A micro servo stands with its output face against a plate. This part holds it there, in two places of a camera drone.

Datum: the servo's output axis on the plate's face, z away from the plate.
- Servo case: x = -4 to 11, 8 mm wide, 13 mm high.
- The plate has two bosses at x = 3, y = ±10, which are 3.2 mm across and 2.2 mm high, with 1.1 mm holes for thread-forming screws.
- The servo's lead leaves the end at x = 11, about 11 mm from the plate.
- Rubber mounts 8 mm across stand at x = 8.5, y = ±15.8; do not touch them.
- Nothing may reach beyond z = 15.5.
- The servo's peak torque is 0.025 N m, and it must not rattle.
- The servo must come out for repair.
- Two go into each drone: 120,000 a year.

The torque puts only 0.025/0.020 = 1.3 N on each screw, so a light ABS moulding will do, held by two 1.4 mm screws that come out again for repair.

It is a U-shaped bridge over the servo, 8 mm long, with a 1 mm floor that ends at z = 14. Both ends are open, which frees the lead and lets the mould work without slides.

The inside is 8.2 mm wide at the mouth and narrows with the draft to just under 8.0 at the floor. The strap therefore slips on easily and nips the last 2 mm of the case, which stops rattle. When the floor meets the case at z = 13, the underside of the ears is at 2.4, still 0.2 mm clear of the bosses; the screws bend the ears down by 0.2 mm and press the case onto the plate. Ears that met the bosses at once would not press it: a case only 0.1 mm too short would be loose by that much, and one 0.1 mm too narrow would also escape the nip, which is just 0.04 mm. With the gap, the short case is still pressed by 0.2 - 0.1 = 0.1 mm of bend, and the press holds the narrow one too. From wall to screw an ear is 10 - 5.3 = 4.7 mm long, so the bend strains it by about 3 × 1 × 0.2 / (2 × 4.7²) = 1.4%; ABS yields at about 2%.

The ears are 1 mm thick and 5.4 mm wide. Their ends are rounded to 2.4 mm and pass the rubber mounts with about 1.3 mm to spare.

The part in CadQuery (millimetres):

```python
"""Servo strap. The plate's face is z = 0, but here z points toward the plate, so the strap lies at negative z."""

import cadquery as cq

THIN = 1.0  # ribs, and walls of small and hidden pieces
DRAFT = 0.6  # degrees, on walls
SMALL_CLEAR = 1.6  # clearance for the thread-forming screws
SERVO_W = 8
SERVO_H = 13
STRAP_X, STRAP_EAR, STRAP_BOSS = 3, 10, 2.2
EAR_GAP = 0.2  # the ears start so far clear of their bosses; the screws bend them down, which presses the servo onto the plate


def level(at):
    """A workplane at height z = at, centred on the strap and facing away from the plate."""
    return cq.Workplane(cq.Plane(origin=(STRAP_X, 0, at), xDir=(1, 0, 0), normal=(0, 0, -1)))


top = -STRAP_BOSS - EAR_GAP

strap = level(top).rect(8, SERVO_W + 2.6).extrude(SERVO_H + THIN + top, taper=DRAFT)
ears = level(top).rect(5.4, 2 * STRAP_EAR + 5).extrude(THIN).edges("|Z").fillet(2.4)
servo = level(0).rect(12, SERVO_W + 0.23).extrude(SERVO_H, taper=DRAFT)
screws = level(0).pushPoints([(0, STRAP_EAR), (0, -STRAP_EAR)]).circle(SMALL_CLEAR / 2).extrude(SERVO_H)

result = strap.union(ears).cut(servo).cut(screws)
```
